An insect lamp stands outdoors on a robot's flat deck, and this base, 30 a year, positions its parts and must not hold rainwater. Taken from the lamp's axis and the deck's surface, four 8 mm steel rods stand on a 146 mm radius at 0, 90, 180 and 270°, their feet 10 mm up, each drawn down by an M5 screw from below the deck; eight insulators with 6 mm pins 8 mm long sit 11 mm up, four on a 128 mm radius from 30° and four on 116 mm from 67.5°, each set 90° apart. The lamp's foot, 33 mm across, stands in the centre, 7 mm up, on two 2.9 mm screws 14 mm apart, driven from below, and nothing may reach beyond a 165 mm radius.

Thirteen seats at three heights would take long to machine, and 30 a year won't pay for a mould. Printed PA12 gives them in one piece, and it insulates.

A ring 7 mm thick, from 110 to 156 mm radius, joins the rods and insulators. Four spokes, 18 mm wide, carry a central disc of 50 mm for the lamp's foot. Its two screw heads are sunk 3 mm from below so that the base lies flat.

The rods stand in sockets 14 mm deep, in bosses 24 mm high, which keep them upright. The M5 screws pull them onto the sockets' floors and so clamp the base to the deck. Each rod bears there on only 26.5 mm², between its 8 mm edge and the 5.5 mm screw hole. A fully tightened M5 pulls about 4.5 kN, which is 170 MPa, and would crush PA12, which yields near 45 MPa. These four screws are therefore tightened to 0.5 N m only, about 500 N or 19 MPa, which together press the base down with 2 kN. PA12 creeps, so some of that pull fades with time; thread-locking compound keeps the screws from turning when it does. Insulator pins drop into 6.3 mm holes.

The spokes would trap rain in four pools. Each has a channel under the ring, 24 mm wide and 3 mm high, at 48°, between the insulators' bosses.

CAD program (build123d, mm):

```python
"""Lamp base. The lamp's axis is x = y = 0; the deck's surface is z = 735."""

from functools import cache
from math import cos, radians, sin, tan
from build123d import *

CLEAR = {3: 3.4, 4: 4.5, 5: 5.5, 6: 6.6, 8: 9.0, 10: 11.0}
BOX_TOP = 735
LAMP_BASE = (312, 220, 7)
LAMP_ROD_R = 146
LAMP_ROD_D = 8
LAMP_ROD_Z = (745, 1040)
GRID_R = 122
GRID_WIRES = 48
GRID_RING = (2, 6)
GRID_CRANK = 6
GRID_Z = (773, 1018)
INSULATOR = (6, 9, 22, 24)
INSULATOR_WIRES = (-2, 3)
LAMP_DRAIN_TURN, LAMP_DRAIN = 48, (24, 3)  # a channel under the base ring drains each quarter
X = Vector(1, 0, 0)
Z = Vector(0, 0, 1)


def level(z):
    """Level plane that looks up: (x, y)."""
    return Plane.XY.offset(z)


def under(z):
    """Level plane that looks down: (x, -y)."""
    return Plane((0, 0, z), X, -Z)


def polar(r, angle):
    return r * cos(radians(angle)), r * sin(radians(angle))


def circle_of(d, count, start=0):
    return [polar(d / 2, start + k * 360 / count) for k in range(count)]


def outline(plane, corners):
    """A polygon; a third number at a corner is its radius."""
    points = [Vector(*c[:2]) for c in corners]
    ends = []
    for k, (corner, p) in enumerate(zip(corners, points)):
        a, b = (points[k - 1] - p).normalized(), (points[(k + 1) % len(points)] - p).normalized()
        r, half = corner[2] if len(corner) > 2 else 0, radians(a.get_angle(b)) / 2
        ends.append((p + a * r / tan(half), p + (a + b).normalized() * (r / sin(half) - r), p + b * r / tan(half)) if r else (p,))
    with BuildSketch() as sketch:
        with BuildLine():
            for before, here in zip(ends[-1:] + ends, ends):
                Line(before[-1], here[0])
                if len(here) == 3:
                    ThreePointArc(*here)
        make_face()
    return plane * sketch.sketch


def plate(plane, corners, thickness, mode=Mode.ADD):
    """Extrudes an outline along the plane's normal."""
    extrude(outline(plane, corners), thickness, plane.z_dir, mode=mode)


def box(u0, u1, v0, v1, r=0):
    return [(u0, v0, r), (u1, v0, r), (u1, v1, r), (u0, v1, r)]


def boss(plane, d, points, height, mode=Mode.ADD):
    with BuildSketch() as sketch:
        with Locations(*points):
            Circle(d / 2)
    extrude(plane * sketch.sketch, height, plane.z_dir, mode=mode)


def drill(plane, d, points, depth):
    """Holes into the face that the plane lies on."""
    boss(plane, d, points, -depth, Mode.SUBTRACT)


def turned(corners, plane=Plane.XY, mode=Mode.ADD):
    """Revolves corners (diameter, height) about the plane's normal; a third number is a chamfer, or a radius if negative."""
    points, half = [Vector(c[0] / 2, c[1]) for c in corners], []
    for k, (corner, p) in enumerate(zip(corners, points)):
        size = corner[2] if len(corner) > 2 else 0
        if size > 0:
            half += [tuple(p + (q - p).normalized() * size)[:2] for q in (points[k - 1], points[(k + 1) % len(points)])]
        else:
            half.append((p.X, p.Y, -size))
    revolve(outline(Plane(plane.origin, plane.x_dir, -plane.y_dir), half), Axis(plane.origin, plane.z_dir), mode=mode)


LAMP_RODS = circle_of(2 * LAMP_ROD_R, 4)
GRID_ENDS = (GRID_Z[0] - GRID_RING[1] / 2, GRID_Z[1] + GRID_RING[1] / 2)
INSULATORS = [p for s, n in zip((1, -1), INSULATOR_WIRES) for p in circle_of(2 * (GRID_R + s * GRID_CRANK), 4, 45 + n * 360 / GRID_WIRES)]
INSULATOR_Z = (GRID_ENDS[0] - INSULATOR[3], GRID_ENDS[1] + INSULATOR[3])


@cache
def make_lamp_base():
    (outside, inside, t), foot = LAMP_BASE, level(BOX_TOP)
    with BuildPart() as part:
        turned([(inside, BOX_TOP), (outside, BOX_TOP), (outside, BOX_TOP + t, -3), (inside, BOX_TOP + t, -2)])
        plate(foot, box(-inside / 2 - 5, inside / 2 + 5, -9, 9), t - 2)
        plate(foot, box(-9, 9, -inside / 2 - 5, inside / 2 + 5), t - 2)
        boss(foot, 50, [(0, 0)], t)
        boss(foot, 16, LAMP_RODS, 24)
        boss(foot, 16, INSULATORS, INSULATOR_Z[0] - BOX_TOP)
        drill(level(BOX_TOP + 24), LAMP_ROD_D + 0.4, LAMP_RODS, BOX_TOP + 24 - LAMP_ROD_Z[0])
        drill(level(LAMP_ROD_Z[0]), CLEAR[5], LAMP_RODS, LAMP_ROD_Z[0] - BOX_TOP)  # leaves 26.5 mm2 of floor under each rod: M5 to 0.5 N m only, with thread-locking compound
        drill(level(INSULATOR_Z[0]), INSULATOR[0] + 0.3, INSULATORS, INSULATOR_Z[0] - BOX_TOP)
        for way in circle_of(2, 4, LAMP_DRAIN_TURN):
            plate(Plane(foot.origin, way, Z), box(inside / 2 - 2, outside, -LAMP_DRAIN[0] / 2, LAMP_DRAIN[0] / 2), LAMP_DRAIN[1], Mode.SUBTRACT)
        drill(level(BOX_TOP + t), CLEAR[3], [(-7, 0), (7, 0)], t)
        drill(under(BOX_TOP), 7, [(-7, 0), (7, 0)], 3)
    return part.part


result = make_lamp_base()
```
